Design the lever that carries one road wheel of a small tracked rover. It swings 25° about its pivot, working against a spring.

Datum is the pivot centre, with the arm fully down. The wheel's axle is 31 mm away, toward the nose and 25° below level. The spring's M3 pin is 11 mm away, above the pivot and leaning 12.5° toward the nose.

At the pivot the lever sits on a hub with a 10 mm spigot and a 13 mm shoulder. The axle has a 5.9 mm pilot 1.7 mm long, a hexagon foot 10 mm across flats, and an M4 screw from behind.

Worst load: 33 N up at the wheel, 29 mm outboard of the lever, and 106 N of spring pull on the pin, 18 mm inboard. It works beside the track in dust and grit. 12,000 a year.

The wheel's load mostly twists this part: 33 N × 29 mm is about 960 N mm. In a flat arm 2 mm thick and 11 mm wide at the axle, that makes 3 × 960 / (11 × 4) = 65 MPa of shear. The spring's 106 N × 18 mm is harder: as pure bending over 10 mm beside its pin, 286 MPa. So I take S355, which yields at 355 MPa, stamped and nickel-plated.

The outline is a triangle with round corners about the three holes, of radius 7.5 mm at the pivot, 5.5 at the axle and 5 at the spring pin. It stays flat.

The pivot hole is 10.1 mm for the hub. The axle hole is 6 mm and locates the pilot, which stops short of the arm's far face so that the screw can clamp. The pin hole is 3.2 mm, and there is one spare hole of the same size.

CAD program (CadQuery, mm):

```python
"""Swing arm. A bell crank about its pivot: the wheel ahead and below, the spring pin above."""

from math import acos, atan2, cos, dist, pi, radians, sin
import cadquery as cq

SHEET = 2
FINE_M3_HOLE = 3.2
AXLE_HOLE = 6
ARM_L, ARM_DROOP = 31, 25
ARM_SWING, CRANK_L = 25, 11
CRANK = (-CRANK_L * sin(radians(ARM_SWING / 2)), CRANK_L * cos(radians(ARM_SWING / 2)))  # the spring pin swings evenly about the upright
ARM_AXLE_R, ARM_PIVOT_R, ARM_CRANK_R = 5.5, 7.5, 5
ARM_REACH = (-ARM_L * cos(radians(ARM_DROOP)), -ARM_L * sin(radians(ARM_DROOP)))
ARM_POST = (-11, -7)  # a spare screw and nut in the arm
ARM_BORE = 10.1


def arm_corners():
    """The arm's outline as a triangle with round corners about its pivot, spring pin and axle."""
    eyes = [((0, 0), ARM_PIVOT_R), (CRANK, ARM_CRANK_R), (ARM_REACH, ARM_AXLE_R)]
    normals = [atan2(b[1] - a[1], b[0] - a[0]) - acos((ra - rb) / dist(a, b)) for (a, ra), (b, rb) in zip(eyes, eyes[1:] + eyes[:1])]
    corners = []
    for ((x, y), r), before, after in zip(eyes, normals[-1:] + normals, normals):
        half = (after - before) % (2 * pi) / 2
        corners.append((x + r / cos(half) * cos(before + half), y + r / cos(half) * sin(before + half), r))
    return corners


corners = arm_corners()
arm = cq.Workplane("XY").polyline([c[:2] for c in corners]).close().extrude(SHEET)
for x, y, r in corners:
    arm = arm.edges(cq.selectors.NearestToPointSelector((x, y, SHEET / 2))).fillet(r)

arm = (
    arm.faces(">Z")
    .workplane(origin=(0, 0, 0))
    .hole(ARM_BORE)
    .pushPoints([ARM_REACH])
    .hole(AXLE_HOLE)
    .pushPoints([ARM_POST, CRANK])
    .hole(FINE_M3_HOLE)
)

result = arm
```
